This is one of two upright side plates of a mobile robot's front chassis half, which rocks on a cross hinge. All positions are from the hinge axis. The base plate's top is 53 mm below, and the part is welded to it. A nose rib closes its front end 262 ahead, and another rib stands 330 behind. A 6 mm cross rib, 121 high from the base plate, must run unbroken through it at 71 to 77 ahead. The hinge pin has a 30 mm seat and four M6 screws on a 23 mm radius. A 60 mm rubber ring sits 275 behind and 48 above. A battery strap's M4 screw enters from above, 169 ahead and 81 up. The hinge presses down with up to 10 kN, between a castor axle, which swivels between 145 and 189 ahead, and the drive axle 245 behind. We need 600 a year.

I cut the web from 8 mm S355 by laser, and bore it while it is loose and flat. It is 597 long and 147 high over the rear arm, and steps down to 134 at the front, level with the battery strap. The hinge load bends it most with the castor's axle swivelled to 189 ahead: 10 kN × 189 × 245/434 = 1.07 kN m. On about 143 mm of height that is some 39 MPa, so two windows behind the hinge can take out weight.

The cross rib is half lapped. A 6.2 mm slot runs down from the top edge to 64 above the base plate, where 5.65 kN × 115 mm gives about 119 MPa, and the rib has the matching slot from below, so both plates stay in one piece. The rubber ring gets a 60.2 mm hole. The strap's thread goes 10 mm down into the plate's top edge, which saves a bracket.

CAD program (OpenSCAD, mm):

```openscad
// Rocker web, drawn flat: x runs to the rear and y up, from the floor under the drive axle. The hinge axis is at (-245, 84).

$fn = 96;
eps = 0.01;

WELD_GAP = 0.2;
LEAD_IN = 0.5;
M4_PITCH = 0.7;
SKIRT_Z = 25;
FRONT_LASER_Y = 541;
BASE_Z = SKIRT_Z + 1;
BASE_T = 5;
RIB_T = 6;
FLOOR = BASE_Z + BASE_T;
ROCKER_T = 8;
ROCKER_TOP = 178;
ROCKER_R = 15;
ARM_Y = 90;
ARM_KNEE_Y = -230;
FRONT_RIB_Y = -316;
LAP_Z = 95;
END_RIB_BACK = 28;
NOSE_RIB_Y = END_RIB_BACK + RIB_T - FRONT_LASER_Y;
HINGE_Y = -245;
HINGE_Z = 84;
HINGE_STOP = [30, 132];
PIVOT_D = 30;
PIVOT_BOLT_R = 23;
BUFFER_D = 60;
BATTERY = [420, 176, 130];
BATTERY_Y = -414;
MAT_T = 6;
MAT_SQUEEZE = 2;
BATTERY_Z = FLOOR + MAT_T - MAT_SQUEEZE;
BATTERY_TOP = BATTERY_Z + BATTERY[2];

// Rounded opening from corner (x0, y0) to corner (x1, y1).
module window(x0, y0, x1, y1, radius = 12) {
    translate([x0 + radius, y0 + radius])
        offset(r = radius)
            square([x1 - x0 - 2 * radius, y1 - y0 - 2 * radius]);
}

// Chamfers the mouth of a bore in the top face.
module lead_in(diameter) {
    translate([0, 0, ROCKER_T - LEAD_IN - eps])
        cylinder(h = LEAD_IN + 2 * eps, r1 = diameter / 2 - eps, r2 = diameter / 2 + LEAD_IN + eps);
}

// Tapped hole that goes down from the origin, drilled three pitches deeper.
module blind_thread(size, pitch, depth) {
    translate([0, 0, -depth])
        cylinder(h = depth + eps, d = size);
    translate([0, 0, -depth - 3 * pitch])
        cylinder(h = depth + 3 * pitch + eps, d = size - pitch);
}

// Bore and four M6 threads for a flanged pivot pin or bearing housing.
module pivot_seat(bore = PIVOT_D, bolt_r = PIVOT_BOLT_R) {
    circle(d = bore);
    for (a = [45 : 90 : 315])
        rotate(a) translate([bolt_r, 0]) circle(d = 6);
}

// Rounded along the top, square at the floor.
module outline() {
    offset(r = ROCKER_R) offset(delta = -ROCKER_R)
        offset(r = -ROCKER_R) offset(delta = ROCKER_R)
            polygon([
                [NOSE_RIB_Y, FLOOR],
                [ARM_Y, FLOOR],
                [ARM_Y, ROCKER_TOP],
                [ARM_KNEE_Y, ROCKER_TOP],
                [ARM_KNEE_Y - 50, BATTERY_TOP],
                [NOSE_RIB_Y, BATTERY_TOP]
            ]);
    translate([NOSE_RIB_Y, FLOOR])
        square([ARM_Y - NOSE_RIB_Y, 2 * ROCKER_R]);
}

difference() {
    linear_extrude(height = ROCKER_T)
        difference() {
            outline();
            translate([FRONT_RIB_Y - RIB_T / 2 - (RIB_T + WELD_GAP) / 2, LAP_Z])
                square([RIB_T + WELD_GAP, ROCKER_TOP]);
            translate([HINGE_Y, HINGE_Z]) pivot_seat();
            translate(HINGE_STOP) circle(d = BUFFER_D + WELD_GAP);
            window(-185, 62, -135, 140);
            window(-110, 62, -30, 145);
        }
    translate([HINGE_Y, HINGE_Z, 0]) lead_in(PIVOT_D);
    translate([BATTERY_Y, BATTERY_TOP, ROCKER_T / 2])
        rotate([-90, 0, 0])
            blind_thread(4, M4_PITCH, 10);
}
```
